- A cross-deck in a small satellite, holding an atomic clock on one side and a navigation receiver on the other.
- Datum: centre of the clock's mounting plane; z points to the receiver.
- Clock: 77 x 77, 295 g, M3 threads 6 deep at x ±32, y ±32.
- Receiver: 70 x 46, centred at y -4, 120 g, with M2.5 screws at x ±32, y 12 and -20.
- Four walls, 92 apart inside and 2 thick. Each has M2.5 screws at 28 either side of its middle, z 4.
- The two x walls also have holes for 2 mm dowels at 21 either side, z 4; the deck must square these walls.
- Cables pass at the middle of each wall, in a lane 26 wide and 4 deep.
- Launch: 40 g in any direction.
- 2 a year.

At 40 g the two units and the deck's own 81 g pull with 0.496 x 9.81 x 40 = 195 N, about 24 N for each of the eight wall screws. Strength is easy; the deck mainly has to be square and hold threads. It is milled from 6061, 92 square and 8 high.

A 76 pocket leaves a floor of 3 and a rim 8 wide. The rim takes M2.5 threads 5 deep at mid-height without breaking through. The receiver sits in the pocket with 3 to spare at each end. Its screws go into threads in the floor, and the clock's pass through 3.4 holes from the same side.

Two dowel seats in each x side, 5.2 deep with a lead-in, square the walls. Notches 28 wide and 5 deep let the cables by. A 46 x 30 window under the receiver saves 11 g. The pocket's and window's corners of 5.5 suit a stout cutter.

CAD program (CadQuery, mm):

```python
"""Payload deck."""

import cadquery as cq

INNER = 92
WALL_SCREW_U = 28
DOWEL_D = 2
DOWEL_IN = 4.2
DOWEL_U = 21
PITCH = {2: 0.4, 2.5: 0.45, 3: 0.5, 6: 1}
CLEAR = {2: 2.2, 2.5: 2.9, 3: 3.4, 6: 6.6}
RUN_OUT, POINT = 1, 0.3  # a blind hole is drilled this far past its thread; a drill's point per diameter
LEAD_IN = 0.3  # the chamfer at the mouth of a seat
DECK_H, DECK_FLOOR, DECK_POCKET, DECK_POCKET_R, DECK_R, DECK_THREAD = 8, 3, 76, 5.5, 2, 5
NOTCH_W = 28
NOTCH_V = 41
NOTCH_R = 3.5
CLOCK_SCREWS = [(x, y) for x in (-32, 32) for y in (-32, 32)]
RECEIVER_Y = -4
RECEIVER_SCREWS = [(x, RECEIVER_Y + y) for x in (-32, 32) for y in (-16, 16)]
PAYLOAD_WINDOW = (46, 30)
TURNS = [90 * k - 90 for k in range(4)]  # the sides +x, +y, -x, -y


def turned(outline):
    return cq.Workplane("XZ").polyline(outline).close().revolve(360, (0, 0, 0), (0, 1, 0))


def seat(d, depth):
    return turned([(0, 0), (0, -depth - POINT * d), (d / 2, -depth), (d / 2, -LEAD_IN), (d / 2 + LEAD_IN, 0)])


def tapped(d, depth):
    core, floor = d - PITCH[d], -depth - RUN_OUT * max(1, d / 3)
    return turned([(0, 0), (0, floor - POINT * core), (core / 2, floor), (core / 2, -depth), (d / 2, -depth), (d / 2, 0)])


def in_side(hole, u, z, turn):
    """The hole, sunk into one side of the deck."""
    return (
        hole.rotate((0, 0, 0), (1, 0, 0), -90)
        .translate((u, INNER / 2, z))
        .rotate((0, 0, 0), (0, 0, 1), turn)
    )


def rounded_block(length, width, height, radius, centered=(True, True, False)):
    return cq.Workplane("XY").box(length, width, height, centered=centered).edges("|Z").fillet(radius)


def deck_blank():
    deck = rounded_block(INNER, INNER, DECK_H, DECK_R)
    notch = rounded_block(4 * NOTCH_R, NOTCH_W, DECK_H, NOTCH_R, centered=(False, True, False))
    notch = notch.translate((NOTCH_V, 0, 0))
    for turn in TURNS:
        deck = deck.cut(notch.rotate((0, 0, 0), (0, 0, 1), turn))
    deck = deck.cut(rounded_block(DECK_POCKET, DECK_POCKET, DECK_H, DECK_POCKET_R).translate((0, 0, DECK_FLOOR)))

    # Two in each side of a deck, for the walls' screws.
    screw_hole = tapped(2.5, DECK_THREAD)
    for turn in TURNS:
        for u in (-WALL_SCREW_U, WALL_SCREW_U):
            deck = deck.cut(in_side(screw_hole, u, DECK_H / 2, turn))

    # Two in each x side, for the dowels.
    dowel_hole = seat(DOWEL_D, DOWEL_IN + RUN_OUT)
    for turn in TURNS[::2]:
        for u in (-DOWEL_U, DOWEL_U):
            deck = deck.cut(in_side(dowel_hole, u, DECK_H / 2, turn))
    return deck


result = (
    deck_blank()
    .cut(rounded_block(*PAYLOAD_WINDOW, DECK_FLOOR, DECK_POCKET_R).translate((0, RECEIVER_Y, 0)))
    .pushPoints(CLOCK_SCREWS)
    .circle(CLEAR[3] / 2)
    .cutBlind(DECK_FLOOR)
    .pushPoints(RECEIVER_SCREWS)
    .circle(2.5 / 2)
    .cutBlind(DECK_FLOOR)
)
```
